- Turns a robot's forearm square to its elbow joint. Datum: the joint's axis is z, its face is z = 0, and this piece lies below.
- Joint: a 40 mm pilot; eight M5 screws on a 90 mm circle in pairs 8° either side of 30°, 120°, 210° and 300°, entering 7.5 mm; a 4 mm dowel 37 mm out at 120°; an O-ring of 58 mm bore and 1.5 mm cord, which seals on this piece's face. The housing above is 116 mm across, with a notch in its rim that stands at +x when the joint is at zero.
- Forearm: a tube of 72 mm outside and 67 mm bore, along +x at z = −62. It starts 88 mm from the joint's axis and is bored 27 mm deep. Four M3 radial screws, 8 mm from its end and at 45° to z, secure it.
- Wires with plugs run from the pilot into the tube. A 30 mm post beside them hangs to z = −33.
- Peak load 157 N m.
- Visible, painted, splashed with coolant.
- Needed: 1,500 a year.

The piece must be a hollow quarter bend that narrows from 116 to 72 mm. No straight core can leave that hollow, and no cutter reaches round it. So it is a gravity die casting in A356 over a sand core, heat treated to T6 and machined at both ends.

The wall is 5 mm, and down to 4.5 mm on the outside of the bend. The floor behind the joint face is 13 mm, which takes the M5 threads at 9 mm deep. The hollow opens through the spigot at 55 mm, so plugs pass.

The spigot is 66.94 mm across and 23 mm long, leaving 0.06 mm for the glue that holds and seals the tube, and 4 mm at the end of the tube's bore. Its 6 mm wall takes the M3 threads. At 157 N m it sees about 157,000 / 16,000 = 10 N/mm², which is low for this alloy.

The outside blends smoothly between the two diameters, and the outer edges of the machined ends are broken by 0.4 mm. A notch at the joint face marks zero.

CAD program (CadQuery, mm):

```python
"""Elbow."""

import math
import cadquery as cq

BOND = 0.06  # glue gap, on the diameter
EDGE = 0.4  # cut edges that a hand meets are broken by so much
PITCH = {5: 0.8}

LINK_PAIR = 8

# The large joint
R, BRANCH = 58, 62
PILOT, LINK_CIRCLE, LINK_M, LINK_L, DOWEL, DOWEL_R = 40, 90, 5, 14, 4, 37  # face between links
FLANGE_T = 6.5  # output

SPIGOT_WALL = 6
SCREW_IN = 8
FORE_D = 72
FORE_SEAT = 67
FORE_SPIGOT = 23
FORE_SCREWS, FORE_M = 4, 3  # at the elbow, flush and painted over
BEND_REACH, BEND_WALL, BEND_FLOOR = 88, 5, 13  # wall and floor
BEND_CLOCK = 30  # clocks the link screws of J3
BEND_END = cq.Plane(origin=(BEND_REACH, 0, -BRANCH), xDir=(0, 0, 1), normal=(1, 0, 0))


def polar(r, angle):
    return r * math.cos(math.radians(angle)), r * math.sin(math.radians(angle))


def pairs_on(d, spread, start=0):
    """Four pairs of points on a circle; each pair straddles an axis, turned by the start angle."""
    return [polar(d / 2, start + 90 * k + side * spread) for k in range(4) for side in (-1, 1)]


def rim(r, half_plane):
    """The ring that chamfers the round outer edge of an end face; y of the half plane points out of the face."""
    return (
        cq.Workplane(half_plane)
        .polyline([(r - EDGE - 1, 1), (r + 1, -EDGE - 1), (r + 1, 1)])
        .close()
        .revolve(360, (0, 0, 0), (0, 1, 0))
    )


def bend_skin(wall=0):
    """The elbow: a quarter bend that narrows from the large joint's diameter to the forearm's."""
    end = FORE_D / 2
    sections = []
    for step in range(10):
        c, s = polar(1, 10 * step)
        inner = cq.Vector(BEND_REACH - (BEND_REACH - R) * c, 0, -(BRANCH - end) * s)
        outer = cq.Vector(BEND_REACH - (BEND_REACH + R) * c, 0, -(BRANCH + end) * s)
        wide = end + (R - end) * c * c * (3 - 2 * c)
        middle = (inner + outer) * 0.5
        across = (inner - outer).normalized() * ((inner - outer).Length / 2 - wall)
        flanks = []
        for side in (1, -1):
            points = [
                middle + across * x + cq.Vector(0, side * (wide - wall) * y, 0)
                for x, y in (polar(1, 15 * k) for k in range(13))
            ]
            flanks.append(cq.Edge.makeSpline(points, parameters=list(range(13))))
        sections.append(cq.Wire.assembleEdges(flanks))
    return cq.Workplane(obj=cq.Solid.makeLoft(sections))


def bend_room():
    """The cored hollow of the elbow, which opens through its spigot."""
    mouth = (
        cq.Workplane(BEND_END)
        .workplane(offset=-15)
        .circle(FORE_SEAT / 2 - SPIGOT_WALL)
        .extrude(FORE_SPIGOT + 15)
    )
    keep = (
        cq.Workplane("XY")
        .box(200, 200, 200, centered=False)
        .translate((BEND_REACH - BEND_WALL - 200, -100, -BEND_FLOOR - 200))
    )
    return bend_skin(BEND_WALL).intersect(keep).union(mouth)


spigot = (
    cq.Workplane(BEND_END)
    .circle((FORE_SEAT - BOND) / 2)
    .extrude(FORE_SPIGOT)
    .faces(">X")
    .edges()
    .chamfer(1)
)

elbow = (
    bend_skin()
    .cut(rim(R, cq.Plane.named("XZ")))
    .cut(rim(FORE_D / 2, cq.Plane(origin=(BEND_REACH, 0, -BRANCH), xDir=(0, 0, 1), normal=(0, 1, 0))))
    .union(spigot)
    .cut(bend_room())
)

# Pilot, seam mark, link screws and dowel
link_spots = pairs_on(LINK_CIRCLE, LINK_PAIR, BEND_CLOCK)
link_depth = LINK_L - FLANGE_T + 1.5
face = cq.Workplane("XY")
elbow = elbow.copyWorkplane(face).pushPoints([(0, 0)]).cskHole(PILOT, PILOT + 0.6, 90, BEND_FLOOR)
elbow = elbow.copyWorkplane(face).pushPoints([(R, 0)]).hole(2, 3)
elbow = elbow.copyWorkplane(face).pushPoints(link_spots).hole(LINK_M, link_depth)
elbow = (
    elbow.copyWorkplane(face)
    .pushPoints(link_spots)
    .hole(LINK_M - PITCH[LINK_M], link_depth + 2 * PITCH[LINK_M])
)
elbow = (
    elbow.copyWorkplane(face)
    .pushPoints([polar(DOWEL_R, 90 + BEND_CLOCK)])
    .cskHole(DOWEL, DOWEL + 0.6, 90, DOWEL + 1)
)

# Radial screws through the spigot's wall
screw_x = BEND_REACH + SCREW_IN
screw = cq.Workplane("XY", origin=(screw_x, 0, -BRANCH)).circle(FORE_M / 2).extrude(FORE_D / 2)
for k in range(FORE_SCREWS):
    elbow = elbow.cut(
        screw.rotate((screw_x, 0, -BRANCH), (screw_x + 1, 0, -BRANCH), 45 + 360 * k / FORE_SCREWS)
    )

result = elbow
```
